A blank for a server drive bay locks by a catch on its left side; please design that catch. A finger pushes it right to release, and a spring returns it. Datum: centre of the housing's open rear; x right, distances ahead.

- Housing: hollow 72.4 mm wide, 11.4 mm high, 16.2 mm deep. Its left wall, x −38 to −36.2, has two windows 3.6 mm high, centred 2.8 mm above and below middle, 7.2 to 13.9 mm ahead at the wall's inside; their front edges flare forward at 15° towards the outside. A 0.05 mm steel plate closes the rear once the catch is in.
- Bay: wall at x −38.25. Reach 3 to 5 mm past it, hold 30 N against a forward pull, and ride over its edge on the way in.
- Finger pocket: x −27.3 to −16.5, back at 6.5 mm, open at both sides. Only a 2.2 mm high gap at mid-height passes behind it.
- Spring: 4.6 mm inside, 17 mm free, 0.35 N/mm, axis 8.5 mm ahead, seated at x 3.5 on a fork with a 2.2 mm gap.
- Stop ribs: x −2.5.

It goes in from the rear, tips first. 500,000 a year.

The catch has to slide on its own ramps, so I mould it in acetal for low friction.

Two tips stand 4.5 mm out of the housing. Their fronts are square to hold the pull. Their backs slope at 38° to the way in, which would lock only at a friction of 0.49. A post behind them rests on the inside of the left wall.

A flat arm 1.6 mm thick passes through the gap behind the pocket to a button with a 1 mm finger ridge. The button's right end is at x −8, so the ribs stop it after 5.5 mm, with the tips 1 mm inside. The spring then gives 1.9 N at rest and 3.8 N at the stop.

A 3.8 × 1.6 mm blade carries the whole free spring and runs in the fork. The arm's rear corner is cut away so that the latch can swing in. Parting is at mid-height, and the button is cored from below to keep its walls near 1.5 mm. The 2.6 mm gap between the tips needs a slide from the left.

The model, in OpenSCAD:

```openscad
// Latch.

$fn = 96;

WIDTH = 76;
HEIGHT = 15;
DRAFT = 0.5;
PLAY = 0.3;
CLOSE_PLAY = 0.2;
WALL = 1.5;
INSIDE_R = 0.5;
SKIN = 1.8;
FACE_AT = 18;
INNER_AT = FACE_AT - SKIN;
INNER_W = WIDTH - 2 * SKIN;
INNER_H = HEIGHT - 2 * SKIN;
TIP_OUT = 4.5;
TIP_AT = 13.6;
TIP_LAND = 0.3;
TIP_H = 3;
TIP_Z = 2.8;
RAMP = 38;
ARM_T = 1.6;
ARM_AT = 6.6;
ELBOW_X = -25.8;
ELBOW = 48;
BUTTON_X = -15.2;
BUTTON_R = 0.8;
RIDGE = 1;
BUTTON_END = -8;  // 5.5 short of the stop ribs
SPRING_FREE = 17;
BLADE_W = 3.8;
BLADE_AT = 8.5;
BLADE_END = BUTTON_END + SPRING_FREE;  // carries the whole free spring and runs in the fork
LATCH_H = INNER_H - 2 * PLAY;
HEEL_X = CLOSE_PLAY / 2 - WIDTH / 2;  // the ramp starts inside the housing's side
HEEL_AT = TIP_AT - TIP_LAND - (TIP_OUT + WIDTH / 2 + HEEL_X) / tan(RAMP);
POST_X = -INNER_W / 2;
FOIL = 0.05;  // the plate that closes the housing's rear

front = PLAY - INNER_AT;
rear = -FOIL - PLAY;
point = -WIDTH / 2 - TIP_OUT;
knee = ELBOW_X - (TIP_AT - PLAY - ARM_AT) / tan(ELBOW);
eps = 0.01;

// Points of an arc of radius r that rounds corner b between a and c
function rounded(a, b, c, r, steps = 24) =
    let (
        u = (a - b) / norm(a - b),
        v = (c - b) / norm(c - b),
        half = acos(u * v) / 2,
        centre = b + (u + v) / norm(u + v) * r / sin(half),
        from = b + u * r / tan(half) - centre,
        start = atan2(from[1], from[0]),
        sweep = -sign(cross(u, v)) * (180 - 2 * half)
    )
    [for (i = [0:steps]) centre + r * [cos(start + sweep * i / steps), sin(start + sweep * i / steps)]];

// Extrudes a convex outline that narrows by DRAFT on every side
module drafted(h) {
    hull() {
        linear_extrude(eps) children();
        translate([0, 0, h - eps])
            linear_extrude(eps) offset(delta = -h * tan(DRAFT)) children();
    }
}

// The gap between the latch's two tips
module tip_gap() {
    root = POST_X + PLAY;
    half = TIP_Z - TIP_H / 2;
    end = root - 2 * TIP_OUT;
    end_half = half + 2 * TIP_OUT * tan(DRAFT);
    rotate([90, 0, 0])
        linear_extrude(INNER_AT)
            polygon([[root, -half], [root, half], [end, end_half], [end, -end_half]]);
}

// The button is cored out from below
module button_hollow() {
    translate([(BUTTON_X + BUTTON_END) / 2, -(INNER_AT + FOIL) / 2, -LATCH_H / 2 - eps])
        drafted(LATCH_H - WALL + eps)
            offset(r = INSIDE_R) offset(delta = -INSIDE_R)
                square([BUTTON_END - BUTTON_X - 2 * WALL, INNER_AT - FOIL - 2 * (PLAY + WALL)], center = true);
}

// square in front to hold, ramped behind to lead in
module tips() {
    difference() {
        drafted(TIP_Z + TIP_H / 2)
            polygon([[point, -TIP_AT], [POST_X + WALL, -TIP_AT], [POST_X + WALL, -HEEL_AT], [HEEL_X, -HEEL_AT],
                     [point, TIP_LAND - TIP_AT]]);
        tip_gap();
    }
}

// the post behind the tips, and the button with its finger ridge
module post() {
    translate([POST_X, -TIP_AT, 0])
        drafted(LATCH_H / 2)
            square([WALL, TIP_AT - HEEL_AT]);
}

module ridge() {
    drafted(LATCH_H / 2)
        polygon([[BUTTON_X - RIDGE, front], [BUTTON_X + RIDGE, front],
                 [BUTTON_X + RIDGE, front + 2 * WALL - RIDGE], [BUTTON_X - RIDGE, front + RIDGE]]);
}

// Rounds the button's top front edge
module button_rounding() {
    z = LATCH_H / 2 - BUTTON_R;
    y = front + z * tan(DRAFT) + BUTTON_R / cos(DRAFT);
    translate([BUTTON_X - RIDGE - eps, y, z])
        rotate([90, 0, 90])
            linear_extrude(BUTTON_END - BUTTON_X + RIDGE + 2 * eps)
                difference() {
                    translate([-2 * BUTTON_R, BUTTON_R * sin(DRAFT)]) square(2 * BUTTON_R);
                    circle(BUTTON_R);
                }
}

module button() {
    difference() {
        union() {
            translate([BUTTON_X, front, 0])
                drafted(LATCH_H / 2)
                    square([BUTTON_END - BUTTON_X, rear - front]);
            ridge();
        }
        button_rounding();
    }
}

module half_latch() {
    tips();
    post();
    button();
}

module latch() {
    difference() {
        union() {
            half_latch();
            mirror([0, 0, 1]) half_latch();
        }
        button_hollow();
    }
}

// runs round behind the finger; its rear corner is cut away for the swing
module arm() {
    p = [[POST_X + PLAY, PLAY - TIP_AT], [knee, PLAY - TIP_AT], [ELBOW_X, -ARM_AT], [BUTTON_X + PLAY, -ARM_AT],
         [BUTTON_X + PLAY, rear - PLAY], [POST_X + 2 * WALL, rear - PLAY], [POST_X + PLAY, -HEEL_AT]];
    translate([0, 0, -ARM_T / 2])
        linear_extrude(ARM_T)
            polygon(concat(
                [p[0]],
                rounded(p[0], p[1], p[2], WALL),
                rounded(p[1], p[2], p[3], WALL),
                [p[3], p[4]],
                rounded(p[4], p[5], p[6], WALL),
                [p[6]]
            ));
}

module blade() {
    length = BLADE_END - BUTTON_END + PLAY;
    translate([BUTTON_END - PLAY, -BLADE_AT - BLADE_W / 2, -ARM_T / 2])
        linear_extrude(ARM_T)
            hull() {
                square([length - INSIDE_R, BLADE_W]);
                for (y = [INSIDE_R, BLADE_W - INSIDE_R])
                    translate([length - INSIDE_R, y]) circle(INSIDE_R);
            }
}

union() {
    latch();
    arm();
    blade();
}
```
